This is the front face of a mass detector's steel cabinet, 166 mm wide, and it carries a small status panel. Taken from the cabinet's lower left corner, two upright steel flanges, 19 mm wide and open to screwdrivers from behind, run along the sides, each with two 3.4 mm holes for 2.9 mm tapping screws, 11 mm in from the cabinet's side and at heights 24 and 236; the removable top cover begins at height 260, and its front stands 20 mm ahead of the flanges. The status panel measures 66 x 29 x 1 mm with its centre at (107, 34), and behind it two 5 mm lamps at x 84 and 107 and a button with a 5 mm thread at x 130, all at height 36, need a way through; expect indoor use, no load beyond a finger's push, a flame-retardant casing, and 1,000 pieces a year.

The face has to lie flush with the top cover, so it is a shallow tray 20 mm deep. I mould it in flame-retardant PC-ABS with 2.5 mm walls and 1 degree of draft, because it needs rounded edges and hidden fixings together.

Four 7 mm bosses stand in the corners and end at the flanges' plane. Screws come through the flanges from behind, and none shows in front. Set straight on the face, the bosses would leave four sink marks: at the foot their wall is 2.5 mm thick, as much as the face itself, where 60 % or 1.5 mm is the usual limit. A wall of 1.5 mm would leave too thin a boss for the screw, so each boss has a groove round its foot on the inside instead, 1.5 mm wide and 1 mm deep, and its bore, 18.5 mm deep, ends level with the groove's floor. The face is 1.5 mm thick in and around the boss, and the largest ball that fits into the foot is 2.5 mm across, no more than in the face itself; with no groove and a bore of 17 mm it would be 3.3 mm. The tray is 165.4 mm wide and 259 high, which leaves 0.3 mm at each side and 1 mm under the top cover, so that the cover can be lifted off without rubbing.

For the status panel there is a recess 0.6 mm deep with 0.2 mm of play all round. The panel is located by it and stands 0.4 mm proud. Three holes of 5.2 mm pass the lamps and the button. The mould's gate goes on the top wall, where the cover hides its mark.

CAD program (build123d, mm):

```python
"""Detector front, drawn in its place on the instrument: x runs to the right, y to the rear and z up.
The cabinet's lower left corner is at x = -262, z = 26, and the flanges' front at y = 30."""

import math
from build123d import *

ADD, CUT = Mode.ADD, Mode.SUBTRACT
WAYS = {"+x": (1, 0, 0), "-x": (-1, 0, 0), "+y": (0, 1, 0), "-y": (0, -1, 0), "+z": (0, 0, 1), "-z": (0, 0, -1)}


def spots(way, level, at):
    """Places on the plane at that level whose z points that way: screws' heads, feet, pins."""
    k = "xyz".index(way[1])
    return [Location(Plane((*p[:k], level, *p[k:]), x_dir=(0, 1, 0) if k == 0 else (1, 0, 0), z_dir=WAYS[way])) for p in at]


def grid(us, vs):
    return [(u, v) for u in us for v in vs]


def about(middle, size):
    return (middle - size / 2, middle + size / 2)


WALL, DRAFT, BOSS_D = 2.5, 1, 7  # mouldings
SHEET = 1
PILOT = {2.9: 2.3, 3.5: 2.7}
BACK = 520
FRAME_Y = 32
DECK_TOP = 402
REAR_TOP = 495
VENTS = [(140, 480), (152, 480), (226, 480)]
INLETS = [(110, 98), (110, 178)]
INLET_TOP = 38
DOOR_SWITCH = (415, 378)
FUSE = (158, 70)
HOST_SOCKET = (500, 200)
SHELF_TOP = 432
TURRET_R = 35
TOWER_AT = (INLETS[0][0] - TURRET_R, INLETS[0][1], DECK_TOP + INLET_TOP)
TOWER = Pos(TOWER_AT)
BOX_X = (-99, -43)
BOX_Y = (-123, 52)
BOX_MIDDLE = sum(BOX_X) / 2
BOX_BUTTONS = (281, 209)
TOWER_SOCKET = (-76, 212)
TRAY_AT = (-148, 145, SHELF_TOP)
TRAY = Pos(TRAY_AT)
PAN_Z = (14, 27)
TRAY_SOCKET = (73, 20)
MS_X, MS_Y, MS_Z, MS_SEAM, MS_WALL_Y = (-262, -96), (10, 650), (26, 355), 286, 30
MS_MIDDLE = sum(MS_X) / 2
MS_PANEL, MS_PANEL_SIZE, MS_PANEL_PITCH = (-155, 60), (66, 29), 23
MS_CONTROLS = [(MS_PANEL[0] + MS_PANEL_PITCH * k, MS_PANEL[1] + 2) for k in (-1, 0, 1)]
MS_BOSSES = grid((MS_X[0] + 11, MS_X[1] - 11), (50, 262))
MS_FORELINE = (-215, 125)
MS_SOCKET = (MS_MIDDLE, 262)


def placed(frames, places):
    return [frame * place for frame in (frames if isinstance(frames, list) else [frames]) for place in places]


PANEL_FITTINGS = {
    "Door switch": ([(spots("-y", FRAME_Y, [DOOR_SWITCH])[0], SHEET)], 10, 1, 22),
    "Vent": ([(place, SHEET) for place in spots("+z", REAR_TOP - WALL, VENTS)], 6, 0.75, 8),
    "Socket": ([(TRAY * spots("-z", PAN_Z[0], [TRAY_SOCKET])[0], WALL), (TOWER * spots("+y", BOX_Y[1] - 0.15, [TOWER_SOCKET])[0], WALL + 0.15)]
               + [(place, SHEET) for place in spots("+y", BACK, [HOST_SOCKET]) + spots("+y", MS_Y[1], [MS_SOCKET])], 16, 1, 14),
    "Tower button": ([(place, WALL + 0.1) for place in placed(TOWER, spots("-y", BOX_Y[0] + 0.22, grid((BOX_MIDDLE,), BOX_BUTTONS)))], 12, 1, 18),
    "Detector button": ([(spots("-y", MS_Y[0] - 0.4, MS_CONTROLS[2:])[0], WALL + 0.4)], 5, 0.5, 12),
    "Foreline flange": ([(spots("+y", MS_Y[1], [MS_FORELINE])[0], SHEET)], 20, 1, 20),
    "Fuse holder": ([(spots("+y", BACK, [FUSE])[0], SHEET)], 15, 1, 12),
}
panel_hole = lambda name: PANEL_FITTINGS[name][1] + 0.2


def across(axis, level):
    return {"x": Plane.YZ.offset(level), "y": Plane.XZ.offset(-level), "z": Plane.XY.offset(level)}[axis]


def rect(us, vs):
    return [(us[0], vs[0]), (us[1], vs[0]), (us[1], vs[1]), (us[0], vs[1])]


def inset(corners, by):
    """The outline moved to its left, which is inward if it runs anticlockwise."""
    points, moved = [Vector(*c[:2]) for c in corners], []
    for before, here, after in zip(points[-1:] + points, points, points[1:] + points[:1]):
        a, b = (Vector(-way.Y, way.X).normalized() for way in (here - before, after - here))
        moved.append((*tuple(here + (a + b) * by / (1 + a.dot(b)))[:2], math.copysign(1, a.cross(b).Z)))
    return moved


def sketch(axis, level, shape, r=0, by=0):
    """A circle of that diameter, or an anticlockwise outline with corners of radius r (or of their own third number), moved in by `by`."""
    with BuildSketch(across(axis, level)) as drawn:
        if isinstance(shape, list):
            corners = inset(shape, by)
            radii = [(*given, r)[2] and max((*given, r)[2] - turn * by, 0.3) for (_, _, turn), given in zip(corners, shape)]
            Polygon(*[c[:2] for c in corners], align=None)
            for radius in sorted(set(radii) - {0}):
                fillet([v for v in drawn.vertices() if any(math.dist((v.X, v.Y), c[:2]) < 1e-4 and size == radius for c, size in zip(corners, radii))], radius)
        else:
            Circle(shape / 2 - by)
    return drawn.sketch


def pattern(solid, axis, at, mode):
    with Locations(*[place.position for place in spots("+" + axis, 0, at)]):
        add(solid, mode=mode)


def prism(axis, span, shape, mode=ADD, r=0, at=((0, 0),)):
    """An extrusion along an axis between the two levels of span, at each place."""
    pattern(extrude(sketch(axis, min(span), shape, r), abs(span[1] - span[0]), WAYS["+" + axis], mode=Mode.PRIVATE), axis, at, mode)


def tapered(axis, span, shape, mode=ADD, r=0, at=((0, 0),), by=0, edge=0, lean=DRAFT):
    """An extrusion with draft, which narrows from the first level to the second; the edge of its narrow end may be rounded."""
    with BuildPart() as one:
        extrude(sketch("z", 0, shape, r, by), abs(span[1] - span[0]), taper=lean)
        if edge:
            fillet(one.faces().sort_by(Axis.Z)[-1].edges(), edge)
    plane = across(axis, span[0])
    pattern(plane * (one.part if (span[1] > span[0]) == (sum(plane.z_dir) > 0) else one.part.mirror(Plane.XY)), axis, at, mode)


def hollow(axis, span, shape, r=5, edge=3, wall=WALL, lean=DRAFT):
    """The room in a moulded shell; its corners are rounded with half the wall at least."""
    depth, inside = abs(span[1] - span[0]) - wall, max(edge - wall, wall / 2)
    corner = max(r, wall + inside + depth * math.tan(math.radians(lean)) + 0.2)
    tapered(axis, (span[0], span[0] + math.copysign(depth, span[1] - span[0])), shape, CUT, corner, by=wall, edge=inside, lean=lean)


def cup(axis, span, shape, r=5, edge=3, wall=WALL, lean=DRAFT):
    """A moulded shell that is open at the first level and shut at the second."""
    tapered(axis, span, shape, r=r, edge=edge, lean=lean)
    hollow(axis, span, shape, r, edge, wall, lean)


def bosses(axis, span, at, d=BOSS_D, hole=PILOT[2.9], depth=17):
    """Screw bosses that stand from the first level to the second."""
    tapered(axis, span, d, at=at, lean=0.6)
    tapered(axis, (span[1], span[1] + math.copysign(min(depth, abs(span[1] - span[0])), span[0] - span[1])), hole + 0.1, CUT, at=at, lean=0.55)


def panel_outline(gap=0):
    return rect(*(about(middle, size + 2 * gap) for middle, size in zip(MS_PANEL, MS_PANEL_SIZE)))


with BuildPart() as front:
    face = MS_Y[0]
    cup("y", (MS_WALL_Y, face), rect((MS_X[0] + 0.3, MS_X[1] - 0.3), (MS_Z[0], MS_SEAM - 1)), r=4, edge=3, lean=1)
    foot = face + 1.5  # bosses and bores go down to this level in a round recess, so that no foot is thicker than the face and leaves a sink mark
    tapered("y", (face + WALL, foot), BOSS_D + 3, CUT, at=MS_BOSSES)
    bosses("y", (foot, MS_WALL_Y), MS_BOSSES, depth=MS_WALL_Y - foot)
    prism("y", (face, face + 0.6), panel_outline(0.2), CUT, r=2)
    prism("y", (face, face + WALL), panel_hole("Detector button"), CUT, at=MS_CONTROLS)

result = front.part
```
